This panel closes the lower back of a laboratory furnace's welded steel cabinet: hands must stay out, but air must reach a vacuum pump with a 380 V, 370 W motor. Measured from the panel's middle on the frame's back plane, two posts 40 mm wide stand 450 mm to either side, with M4 threads on their centre lines at heights of -230, 0 and 230 mm; a bottom sill flush with the posts has its top edge at -253 mm, and the next panel begins at 266 mm. The pump stands at heights from -236 to -50 mm, 18 to 418 mm to the left as seen from the machine's front; the room is dry, the panel comes off for service, and we need 40 a year.

A removable closure that breathes can be one folded sheet. I take 1.5 mm DC01, laser-cut, folded and painted: 40 a year pay for no press tool, and paint is enough in a dry room.

The sheet is 924 x 530 mm. Its ends lie flat on the posts, with six 4.5 mm holes for the M4 screws. The top edge is folded in, 20 mm deep, because it spans 860 mm between the posts with nothing behind it. That fold is 850 mm long, so it passes between the posts with 5 mm to spare at each end. The bottom edge stays flat: it laps the sill by 12 mm, and a fold there would strike it.

Thirty slots in three columns lie level with the pump. They open nearly 30 × 80 × 5 = 12,000 mm², and at 5 mm wide they keep fingers out.

With paint between the sheet and the posts its screws are no sure bond: without an earth terminal, a fault in the 380 V wiring could make it live. So an M5 x 16 weld stud stands on its inner face, 330 mm to the left as seen from the machine's front and 172 mm above the middle, for a 6 mm² earth lead to the frame. It is welded on before painting, with its thread kept free of paint, and the lead's lug is clamped between two nuts, clear of the painted sheet.

The part in build123d (millimetres):

```python
"""Rear cover.

The origin is the middle of the outer face, 1.5 mm behind the frame's back plane;
x points right as seen from the machine's front, y up and z into the cabinet.
"""

from build123d import *

UP = (0, 0, 1)
RIGHT = (1, 0, 0)
BACK = (0, 1, 0)
ORIGIN, SIDES, CUT = (0, 0, 0), (-1, 1), Mode.SUBTRACT
CLEAR = {3: 3.4, 4: 4.5, 5: 5.5, 6: 6.6, 8: 9}
WIDTH = 940
POST = 40
POST_X = (WIDTH - POST) / 2
PANEL_FOLD = 20
REAR_W = 924
REAR_T = 1.5
REAR_FOLD_L = 850
COVER_H = 530
COVER_SCREW_Z = (-230, 0, 230)
CX = -273
EARTH_STUD_D, EARTH_STUD_L, EARTH_STUD_AT = 5, 16, (-330, 172)


def at(point, z=UP, x=None):
    """A place with its z along a direction."""
    return Location(Plane(origin=point, z_dir=z, x_dir=x or (BACK if abs(Vector(z).X) > 0.999 else RIGHT)))


def raised(sketch, z0, z1, on=None, mode=Mode.ADD):
    """Extrudes a sketch from z0 to z1 of a place."""
    plane = Plane(on or Location()).offset(z0)
    extrude(plane * sketch, amount=z1 - z0, dir=plane.z_dir, mode=mode)


def boss(d, z0, z1, points=((0, 0),), on=None, mode=Mode.ADD):
    with BuildSketch() as s:
        with Locations(*points):
            Circle(d / 2)
    raised(s.sketch, z0, z1, on, mode)


def holes(d, z0, z1, points=((0, 0),), on=None):
    boss(d, z0, z1, points, on, CUT)


def pad(size, z0, z1, points=((0, 0),), r=0, on=None, mode=Mode.ADD):
    with BuildSketch() as s:
        with Locations(*points):
            RectangleRounded(*size, r) if r else Rectangle(*size)
    raised(s.sketch, z0, z1, on, mode)


def windows(size, z0, z1, points=((0, 0),), r=0, on=None, play=0):
    pad((size[0] + play, size[1] + play), z0, z1, points, r, on, CUT)


def outline(points):
    """A polygon; a third number rounds that corner."""
    with BuildSketch() as s:
        Polygon(*[p[:2] for p in points], align=None)
        for p in points:
            if len(p) > 2:
                fillet(s.vertices().sort_by_distance((*p[:2], 0))[0], p[2])
    return s.sketch


def folded(line, t, r=None):
    """The section of a sheet along a middle line with square bends of inner radius r, or t."""
    r = r or t
    points = [Vector(*p) for p in line]
    ways = [(b - a).normalized() for a, b in zip(points, points[1:])]
    edges = {1: [], -1: []}
    for i, p in enumerate(points):
        a, b = ways[max(i - 1, 0)], ways[min(i, len(ways) - 1)]
        turn = round(a.cross(b).Z)
        across = Vector(UP).cross(a + b if turn else a) * t / 2
        for side in SIDES:
            q = p + across * side
            edges[side].append((q.X, q.Y, r if turn == side else r + t) if turn else (q.X, q.Y))
    return outline(edges[-1] + edges[1][::-1])


FROM_RIGHT = at(ORIGIN, RIGHT)


def rear_panel(high, *edges):
    """Its ends lie on the rear posts; between them its lower (-1) and upper (1) edge are folded in, for stiffness."""
    half, middle = (high - REAR_T) / 2, REAR_T / 2
    low, top = ([(k * half, PANEL_FOLD), (k * half, middle)] if k in edges else [(k * high / 2, middle)] for k in SIDES)
    raised(folded(low + top[::-1], REAR_T), -REAR_FOLD_L / 2, REAR_FOLD_L / 2, FROM_RIGHT)
    pad((REAR_W, high - 3 * REAR_T * len(edges)), 0, REAR_T, [(0, -1.5 * REAR_T * sum(edges))], r=3)


with BuildPart() as p:
    rear_panel(COVER_H, 1)
    holes(CLEAR[4], 0, REAR_T, [(k * POST_X, z) for k in SIDES for z in COVER_SCREW_Z])
    windows((80, 5), 0, REAR_T, [(CX + 100 * i, 14 * k - 190) for i in (-1, 0, 1) for k in range(10)], r=2)
    boss(EARTH_STUD_D, REAR_T, REAR_T + EARTH_STUD_L, [EARTH_STUD_AT])  # M5 weld stud for the earth lead; its thread stays free of paint

result = p.part
```
